Grippers bolt to this piece, at the end of a 10 kg palletizing robot. It turns with the output of the last reducer.

Measure from the output face, z toward the tool. The output is Ø105 and stands 5 mm proud of its Ø123 case. It has six M10 threads at radius 34, at 0°, ±33° and opposite, and a Ø6 pin at radius 21, 0°. A spinning screw head, Ø8.5, stands 3 mm out of its middle. Grease must be able to pass there during service.

Grippers use twelve M6 on a 106 mm circle, the first at 15°, a Ø96 centring diameter and a Ø8 pin at radius 36, 90°. A Ø6 gauge pin enters the rim at z 9, 270°, for zeroing.

An emergency stop brings 300 N down and 200 N sideways; drive torque peaks at 246 Nm. Every kilogram here takes 11 Nm from a shoulder with about 30 Nm in hand. Yearly need: 400.

Weight at the arm's end decides the material. The flange weighs about 0.65 kg in aluminium; in steel it would weigh 1.2 kg more and take 13 Nm of the shoulder's reserve. I choose 7075-T6 for the strength of its M6 threads, which are 12 mm deep. At 246 Nm each tool screw sees only about 390 N sideways.

It is turned from a sawn slug, milled and anodised black. The disc is Ø125, which leaves metal outside the 106 mm screw circle. A register 3 mm deep centres it on the Ø105 output, and its rim stays 2 mm off the reducer case.

The six M10 heads sit in pockets 11 mm deep, cut from the Ø96 spigot's face, so the gripper can lie flat over them. A recess 5 mm deep clears the spinning screw head by 2 mm. An M10 × 1 port in the middle opens into it for grease. The tool threads are blind, but the six M10 holes run right through, so liquid gasket on the output face and a plug in the port must keep that grease in.

CAD program (build123d, mm):

```python
"""Tool flange."""

import math
from collections import namedtuple
from dataclasses import dataclass
from build123d import *

STOCK = 3
COARSE = {3: 0.5, 4: 0.7, 5: 0.8, 6: 1, 8: 1.25, 10: 1.5, 12: 1.75, 16: 2}
CLEAR = {3: 3.4, 4: 4.5, 5: 5.5, 6: 6.6, 8: 9, 10: 11, 12: 13.5}
POINT = math.tan(math.radians(20))  # of a 140 degree drill, times its radius
LARGEST_DRILL = 25  # the hole for a larger tap is milled, with a flat floor
WAYS = {"+X": (1, 0, 0), "-X": (-1, 0, 0), "+Y": (0, 1, 0), "-Y": (0, -1, 0), "+Z": (0, 0, 1), "-Z": (0, 0, -1)}


def polar(r, angle, about=(0, 0)):
    return about[0] + r * math.cos(math.radians(angle)), about[1] + r * math.sin(math.radians(angle))


def circle_of(d, count, start=0, about=(0, 0)):
    return [polar(d / 2, start + 360 * k / count, about) for k in range(count)]


def grid_of(w, h, about=(0, 0), turn=0):
    return [polar(b * h / 2, turn + 90, polar(a * w / 2, turn, about)) for a, b in ((1, 1), (-1, 1), (-1, -1), (1, -1))]


def belt(wheels, less=0):
    """The outline of a belt laid anticlockwise round wheels (x, y, r); a negative r presses it in. less: so much smaller all round."""
    wheels = [(Vector(x, y), r - less) for x, y, r in wheels]
    runs = []
    for (a, ra), (b, rb) in zip(wheels, wheels[1:] + wheels[:1]):
        way = (b - a).normalized().rotate(Axis.Z, math.degrees(math.asin((ra - rb) / (b - a).length)))
        out = Vector(way.Y, -way.X)
        runs.append((a + out * ra, b + out * rb, way))
    edges = []
    for (_, end, way), (start, far, _) in zip(runs[-1:] + runs[:-1], runs):
        if (end - start).length > 1e-6:
            edges.append(Edge.make_tangent_arc(end, way, start))
        edges.append(Edge.make_line(start, far))
    return Face(Wire(edges))


def outline(*corners):
    """A polygon of corners (x, y) or (x, y, radius)."""
    points = [Vector(*c[:2]) for c in corners]
    if sum(a.cross(b).Z for a, b in zip(points, points[1:] + points[:1])) < 0:
        points, corners = points[::-1], corners[::-1]
    wheels = []
    for before, p, after, c in zip(points[-1:] + points[:-1], points, points[1:] + points[:1], corners):
        a, b, r = (before - p).normalized(), (after - p).normalized(), c[2] if len(c) > 2 else 0
        centre = p + (a + b).normalized() * (r / math.sin(math.radians(a.get_angle(b)) / 2)) if r else p
        wheels.append((centre.X, centre.Y, math.copysign(r, b.cross(a).Z)))
    return belt(wheels)


def turned(*corners, mode=Mode.ADD):
    """Revolves corners (radius, z) about Z."""
    return revolve(Plane.XZ * outline(*corners), Axis.Z, mode=mode)


def panel(w, h, r, at=(0, 0), turn=0):
    return outline(*[(*p, r) for p in grid_of(w, h, at, turn)])


@dataclass(frozen=True)
class Cut:
    """Like features, machined from one way into the face that lies at level on that axis; spots are given on the other two axes.
    kind: drill, tap, ream, sink (countersink), spot (flat-bottomed), seat (bored), groove, ring (a round face) or flat (a face or pocket)."""

    kind: str
    way: str
    level: float
    spots: list
    d: float = 0
    depth: float = 0
    pitch: float = 0  # of a fine thread
    through: float = 0  # depth of the drill, where a tapped or reamed hole runs on
    lead: float = 0  # lead-in chamfer
    inner: float = 0  # ring: left standing inside this diameter; groove: its width
    size: tuple = ()  # flat: length, width, corner radius
    turn: float = 0
    above: float = STOCK + 1  # metal over the level that the tool clears
    seats: tuple = ()  # of slanted holes, in place of way, level and spots: each comes in against its seat's z

    def point(self, u, v, level):
        return Vector({"X": (level, u, v), "Y": (u, level, v), "Z": (u, v, level)}[self.way[1]])

    def places(self, lift=0):
        if self.seats:
            return [seat * Pos(0, 0, lift) for seat in self.seats]
        way = Vector(WAYS[self.way])
        return [Plane(self.point(*s, self.level) + way * lift, self.point(*polar(1, self.turn), 0), way).location for s in self.spots]

    @property
    def step(self):
        return self.pitch or COARSE[self.d]

    @property
    def pilot(self):
        """Diameter and depth of the drill that goes before a tap or reamer."""
        if self.kind == "tap":
            return round(self.d - self.step + 0.01, 1), self.through or self.depth + 3 * self.step
        return self.d - 0.2, self.through or self.depth + 1

    def cutter(self):
        r, z, c = self.d / 2, -self.depth, self.lead
        if self.kind == "flat":
            return Solid.extrude(Pos(0, 0, z) * panel(*self.size), (0, 0, self.depth + self.above))
        mouth = [(0, self.above), (r + c, self.above)] + ([(r + c, 0), (r, -c)] if c else [])
        if self.kind in ("tap", "ream"):
            core, deep = self.pilot[0] / 2, -self.pilot[1]
            profile = mouth + [(r, z), (core, z), (core, deep), (0, deep - core * POINT * (2 * core <= LARGEST_DRILL))]
        elif self.kind == "drill":
            profile = mouth + [(r, z), (0, z - r * POINT)]
        elif self.kind == "sink":
            profile = mouth + [(r, z), (0, z - r)]
        elif self.kind == "groove":
            profile = [(0, z), (r, z), (r, z + self.inner), (0, z + self.inner)]
        elif self.kind == "ring":
            profile = [(self.inner / 2, self.above), (r, self.above), (r, 0), (self.inner / 2, 0)]
        else:
            profile = mouth + [(r, z), (0, z)]
        return Solid.revolve(Plane.XZ * outline(*profile), 360, Axis.Z)


def machine(cuts):
    add([place * cutter for cut in cuts.values() for cutter in [cut.cutter()] for place in cut.places()], mode=Mode.SUBTRACT)


CENTRE = [(0, 0)]
Reducer = namedtuple("Reducer", "flange_d flange_t pcd screw spigot spigot_l body_d body_l out_d out_l bore race ring pin pins discs "
                                "cranks crank_r gear_z bolt bolt_r bolt_turns screw_turns grams")
ARM_REDUCER = Reducer(145, 20, 134, 6, 120, 20, 123, 42, 105, 47, 26, 88, 102, 3.5, 40, (-2, 22), 2, 25, (37, 45), 10, 34, (-33, 0, 33), [11.25 + 22.5 * k for k in range(16)], (1700, 1650, 200, 340, 125))
REGISTER = 3  # depth of the seat that centres each output
OUTPUT_DOWEL = (6, 16)  # a diamond pin: it clocks each output to its link, and the seat alone centres it


def bolt_spots(r, about=(0, 0)):
    return [polar(r.bolt_r, 360 * k / r.cranks + a, about) for k in range(r.cranks) for a in r.bolt_turns]


def dowel_spot(r, about=(0, 0)):
    return polar((r.bore / 2 + r.bolt_r - r.bolt / 2) / 2, 0, about)


PLUG_D, PLUG_PITCH, PLUG_L = 10, 1, 8  # grease plugs


def grease_ports(way, level, spots, through, above=STOCK + 1):
    return Cut("tap", way, level, spots, PLUG_D, PLUG_L + 2, PLUG_PITCH, through, above=above)


def output_dowel(way, level, r, about=(0, 0)):
    return Cut("ream", way, level, [dowel_spot(r, about)], OUTPUT_DOWEL[0], OUTPUT_DOWEL[1] / 2, lead=0.3)


DOWEL_D = 8
TOOL_D, TOOL_FACE, TOOL_SPIGOT, TOOL_END, TOOL_PCD = 125, 18, 96, 22, 106  # twelve M6 on 106: the tool's pattern
TOOL_PROFILE = [(0, TOOL_END), (TOOL_SPIGOT / 2 - 0.8, TOOL_END), (TOOL_SPIGOT / 2, TOOL_END - 0.8), (TOOL_SPIGOT / 2, TOOL_FACE), (TOOL_D / 2 - 0.8, TOOL_FACE), (TOOL_D / 2, TOOL_FACE - 0.8), (TOOL_D / 2, 0.8 - REGISTER),
                (TOOL_D / 2 - 0.8, -REGISTER), (0, -REGISTER)]
TOOL_CUTS = {"register": Cut("seat", "-Z", -REGISTER, CENTRE, ARM_REDUCER.out_d, REGISTER, lead=0.5),
             "screw head room": Cut("spot", "-Z", 0, CENTRE, 16, 5),
             "output dowel": output_dowel("-Z", 0, ARM_REDUCER),
             "bolts": Cut("drill", "+Z", TOOL_END, bolt_spots(ARM_REDUCER), CLEAR[10], TOOL_END + 1),
             "bolt heads": Cut("spot", "+Z", TOOL_END, bolt_spots(ARM_REDUCER), 17.5, 11),
             "tool screws": Cut("tap", "+Z", TOOL_FACE, circle_of(TOOL_PCD, 12, 15), 6, 12, above=1),
             "tool dowel": Cut("ream", "+Z", TOOL_END, [(0, 36)], DOWEL_D, 10, lead=0.5),
             "grease port": grease_ports("+Z", TOOL_END, CENTRE, TOOL_END - 3),
             "zero hole": Cut("ream", "-Y", -TOOL_D / 2, [(0, 9)], 6, 8)}
profile = TOOL_PROFILE
cuts = TOOL_CUTS

with BuildPart() as piece:
    turned(*profile)
    if cuts:
        machine(cuts)

result = piece.part
```
